A glider-like wing divides at mid-span, and this rib closes the inner panel there. The outer panel hangs on a tube whose 31 mm socket passes through the rib and lifts it with 2.7 kN at the limit load; a factor of 1.5 to yield applies. From the leading edge and chord line of the section (chord 318 mm, thickness 14%, camber 3.5%), the socket is centred 126 mm back and 10.5 up. Two 8 mm pins of the outer panel enter at 42 back, 8 up, and at 196 back, 8.5 up. A 12 mm electrical connector sits at 167 back, 10 up. Webs 3 mm thick cross at 95 and 216 mm, the first with caps 22 mm wide and 3 mm thick at top and bottom. Thick plates on that web end against the rib and can take its load. Yearly number: 12.

Only 5 to 6 mm of material fits between the socket's hole and the skins. With 4 mm thickness the shear there is 2700 N / (2 x 5.4 x 4 mm2) = 62 MPa, or 94 with the factor. Plywood would tear out; 7075 has ample margin.

The rib is flat, so it is laser-cut complete: outline, notches for the caps, slots from below for the two webs, and holes 0.2 mm larger than socket, pins and connector. The pins' holes lie 154 mm apart, which fixes the outer panel's angle well.

The load leaves through glue, onto the ends of the plates on the main web, so the metal is anodised for bonding and stays solid around that web. One 28 mm hole ahead of it, 67 mm back, saves weight.

CAD program (CadQuery, mm):

```python
"""Joint rib."""

import math
import cadquery as cq

GLUE = 0.2
PYLON_W = 85
THIN_PLY = 3
ROOT, PANEL = PYLON_W + 0.1, 2640
ROOT_CHORD, PANEL_CHORD = 450, 318
WING_FOIL = (0.14, 0.035)
FOIL_BREAKS = (0, 0.004, 0.016, 0.045, 0.1, 0.19, 0.3, 0.45, 0.65)  # a section is a chain of arcs between these
SPAR = 0.3
REAR_SPAR = 0.68
CAP, CAP_WIDTHS, CAP_SINK = 3, (27, 22), (0.28, 0.2)  # spar caps at root and panel joint
METAL_RIB = 4
OUTER_JOINER_AT = (-126, 10.5)
OUTER_JOINER_D = 28
SLEEVE = 1.5
PANEL_PINS = ((-42, 8), (-196, 8.5))
PIN_D = 8
PANEL_PLUG_AT, PLUG_D = (-167, 10), 12


def chord_at(y):
    return ROOT_CHORD + (PANEL_CHORD - ROOT_CHORD) * (y - ROOT) / (PANEL - ROOT)


def foil_point(foil, chord, s, face, wall=0.0):
    """A point of a section's upper (face 1) or lower (-1) side at the part s of its chord, wall outside the skin's inner face."""
    def plain(s):
        half = 5 * foil[0] * (0.2969 * math.sqrt(s) - 0.126 * s - 0.3516 * s ** 2 + 0.2843 * s ** 3 - 0.1036 * s ** 4)
        camber = foil[1] * (1 - ((s - 0.3) / (0.3 if s < 0.3 else 0.7)) ** 2)
        return -s * chord, (camber + face * half) * chord
    if s == 0:
        return wall, 0
    (x, z), (x0, z0), (x1, z1) = plain(s), plain(0.999 * s), plain(1.001 * s)
    length = math.hypot(x1 - x0, z1 - z0)
    return x + (z1 - z0) / length * face * wall, z - (x1 - x0) / length * face * wall


def skin_height(y, s, face):
    return foil_point(WING_FOIL, chord_at(y), s, face)[1]


def cap_face(y, face):
    """Height of a spar cap's outer face."""
    return skin_height(y, SPAR, face) - face * CAP_SINK[face < 0]


def rib_outline(foil, chord, gap=GLUE, end=0.94):
    breaks = (*FOIL_BREAKS, end)
    spans = list(zip(breaks, breaks[1:]))

    def spot(s, face):
        return foil_point(foil, chord, s, face, -gap)

    def middle(a, b):
        return (math.sqrt(a) + math.sqrt(b)) ** 2 / 4

    outline = cq.Workplane("XY").moveTo(*spot(0, 1))
    for a, b in spans:
        outline = outline.threePointArc(spot(middle(a, b), 1), spot(b, 1))
    outline = outline.lineTo(*spot(end, -1))
    for a, b in reversed(spans):
        outline = outline.threePointArc(spot(middle(a, b), -1), spot(a, -1))
    return outline.close()


def cap_width(y):
    wide, narrow = CAP_WIDTHS
    return wide + (narrow - wide) * (y - ROOT) / (PANEL - ROOT)


def web_edge(y, s, face):
    """Height of a web's upper or lower edge: the main web stands between the caps, the others between the skins."""
    if s == SPAR:
        return cap_face(y, face) - face * (CAP + 0.1)
    return skin_height(y, s + math.copysign(THIN_PLY / 2, s - SPAR) / chord_at(y), face) - face * 0.1


def web_middle(y, s):
    return (web_edge(y, s, 1) + web_edge(y, s, -1)) / 2


def halving(y, s, thickness):
    """The slot from below by which a rib sits on a web."""
    return (
        cq.Workplane("XY")
        .center(-s * chord_at(y), web_middle(y, s) + 0.1 - 30)
        .rect(THIN_PLY + GLUE + 0.06 * thickness, 60)
        .extrude(thickness, both=True)
    )


def cap_notches(y, thickness):
    return (
        cq.Workplane("XY")
        .pushPoints([(-SPAR * chord_at(y), web_edge(y + thickness / 2, SPAR, face) + face * 10) for face in (1, -1)])
        .rect(cap_width(y) + 0.6, 20)
        .extrude(thickness, both=True)
    )


PANEL_SOCKET_D = OUTER_JOINER_D + 2 * SLEEVE
OUTER_SLEEVE_HOLE = (OUTER_JOINER_AT, PANEL_SOCKET_D + GLUE)
JOINT_HOLES = [OUTER_SLEEVE_HOLE, (PANEL_PLUG_AT, PLUG_D + GLUE), *((pin, PIN_D + GLUE) for pin in PANEL_PINS)]
LIGHTENING = 0.21  # hole, at this part of the chord
LIGHTENING_D = 0.65  # of the section's depth there

y, thickness = PANEL - METAL_RIB / 2, METAL_RIB
outer = y + thickness / 2
chord = chord_at(outer)

rib = rib_outline(WING_FOIL, chord).extrude(thickness / 2, both=True)
rib = rib.cut(cap_notches(y, thickness))
for s in (SPAR, REAR_SPAR):
    rib = rib.cut(halving(y, s, thickness))

top, foot = (skin_height(outer, LIGHTENING, face) for face in (1, -1))
lightening_hole = ((-LIGHTENING * chord, (top + foot) / 2), round(LIGHTENING_D * (top - foot)))
for spot, d in (*JOINT_HOLES, lightening_hole):
    rib = rib.cut(cq.Workplane("XY").center(*spot).circle(d / 2).extrude(thickness, both=True))

result = rib
```
